- Sits on the motor shaft of a mini servo and drives the first gear, 34:7.
- Datum: the motor's front face, z up.
- Shaft: Ø1 mm with a Ø1.06 knurl, z 0.95–1.95. The motor's bearing boss ends at z 0.7.
- Mating wheel, nylon, 6.15 mm away: 34 teeth, module 0.3, 25°, tip Ø10.59, z 1.25–2.35.
- A fixed bridge overhead at z 2.2; the rotor has some end float.
- The pinion, already on the motor, enters through a Ø4.02 hole.
- Up to 22,000 rpm; 2.45 mN m at most; greased.
- 200,000 a year.

Seven teeth at module 0.3 leave little metal round a 1 mm shaft. With standard teeth the root would be only 0.175 mm from the bore. Shifting them outward raises that to 0.28 mm for the press fit on the knurl.

Free-cutting C360 suits the route. The blank is turned and drilled in one chucking, then hobbed on its own bore, so the teeth run true to the shaft at 22,000 rpm.

The pinion is 1 mm long and meshes over 0.7 mm. It stands 0.25 mm clear of both the motor's boss and the bridge, which leaves room for the rotor's end float. The tooth force is only 2.45 / 1.05 = 2.3 N, so the short mesh is enough. A small chamfer at one end of the bore starts it on the shaft.

The part in build123d (millimetres):

```python
"""Motor pinion. Pressed on the knurl of the motor's shaft. Origin: the middle of its underside, 0.95 mm above the motor's front face."""

import math
from collections import namedtuple
from build123d import *

Stage = namedtuple("Stage", "pinion wheel module angle shift addendum thicker rounds gap face")
STAGES = [Stage(7, 34, 0.3, 25, 0.35, 1.2, 0.3, (0.35, 0.35), 0.075, 1.1),
          Stage(13, 52, 0.2, 20, 0.4, 1.4, 0.25, (0.35, 0.35), 0.05, 1.7),
          Stage(8, 32, 0.325, 25, 0.45, 1.4, 0.55, (0.3, 0.55), 0.07, 2.25),
          Stage(8, 20, 0.51, 22.5, 0.39, 1.08, -0.05, (0.45, 0.52), 0.1, 3.9)]
CENTRES = [stage.module * (stage.pinion + stage.wheel) / 2 for stage in STAGES]
PIN_CHAMFER = 0.1
PINION_H = 1
MOTOR_SHAFT_D = 1
UP = (Align.CENTER, Align.CENTER, Align.MIN)


def polar(radius, angle):
    return radius * math.cos(angle), radius * math.sin(angle)


def wheel_tip(k):
    stage = STAGES[k]
    return stage.module * (stage.wheel / 2 + 1 - stage.shift)


def pinion_tip(k):
    stage = STAGES[k]
    return stage.module * (stage.pinion / 2 + stage.addendum)


def pinion_root(k):
    return CENTRES[k] - wheel_tip(k) - STAGES[k].gap


def involute_outline(stage, teeth, thicker, root, tip, root_round, phase):
    """A spur gear's section. The flanks run radially inside the base circle, and blend into the root. With phase 0 a tooth lies on +X, with 0.5 a gap."""
    alpha, pitch, blend = math.radians(stage.angle), 2 * math.pi / teeth, root_round * stage.module
    base, reach = stage.module * teeth / 2 * math.cos(alpha), root + blend
    foot = (math.pi / 2 + thicker) / teeth + math.tan(alpha) - alpha

    def flank(roll):
        """Radius and angle from the tooth's middle, that far along the base circle's tangent."""
        return math.hypot(base, roll), foot - roll / base + math.atan(roll / base)

    first, last = max(math.sqrt(max(reach ** 2 - base ** 2, 0)) - blend, 0), math.sqrt(tip ** 2 - base ** 2)
    points = [flank(first + (last - first) * share) for share in (0, 0.35, 0.6, 0.8, 1)]
    if first:
        start, end = points[0], (root, foot - first / base + math.atan((first + blend) / base))
    else:
        start, end = (math.sqrt(reach ** 2 - blend ** 2), foot), (root, foot + math.asin(blend / reach))
    with BuildSketch() as section:
        with BuildLine():
            for k in range(teeth):
                mid = (k + phase) * pitch
                for side in (-1, 1):
                    low, bottom, *curve = [polar(r, mid + side * turn) for r, turn in (start, end, *points)]
                    ThreePointArc(*curve[:3])
                    ThreePointArc(*curve[2:])
                    RadiusArc(low, bottom, side * blend)
                    if not first:
                        Line(low, curve[0])
                Line(*[polar(tip, mid + side * points[-1][1]) for side in (-1, 1)])
                Line(polar(root, mid + end[1]), polar(root, mid + pitch - end[1]))
        make_face()
    return section.sketch


def pinion_outline(k):
    """A gap faces its wheel, which lies toward -X in the second stage and toward +X in the others."""
    stage = STAGES[k]
    phase = 0.5 + (stage.pinion / 2 if k == 1 else 0)
    return involute_outline(stage, stage.pinion, stage.thicker, pinion_root(k), pinion_tip(k), stage.rounds[0], phase)


with BuildPart() as pinion:
    extrude(pinion_outline(0), PINION_H, dir=(0, 0, 1))
    Cylinder(MOTOR_SHAFT_D / 2, PINION_H, align=UP, mode=Mode.SUBTRACT)
    Cone(MOTOR_SHAFT_D / 2 + PIN_CHAMFER, MOTOR_SHAFT_D / 2, PIN_CHAMFER, align=UP, mode=Mode.SUBTRACT)

result = pinion.part
```
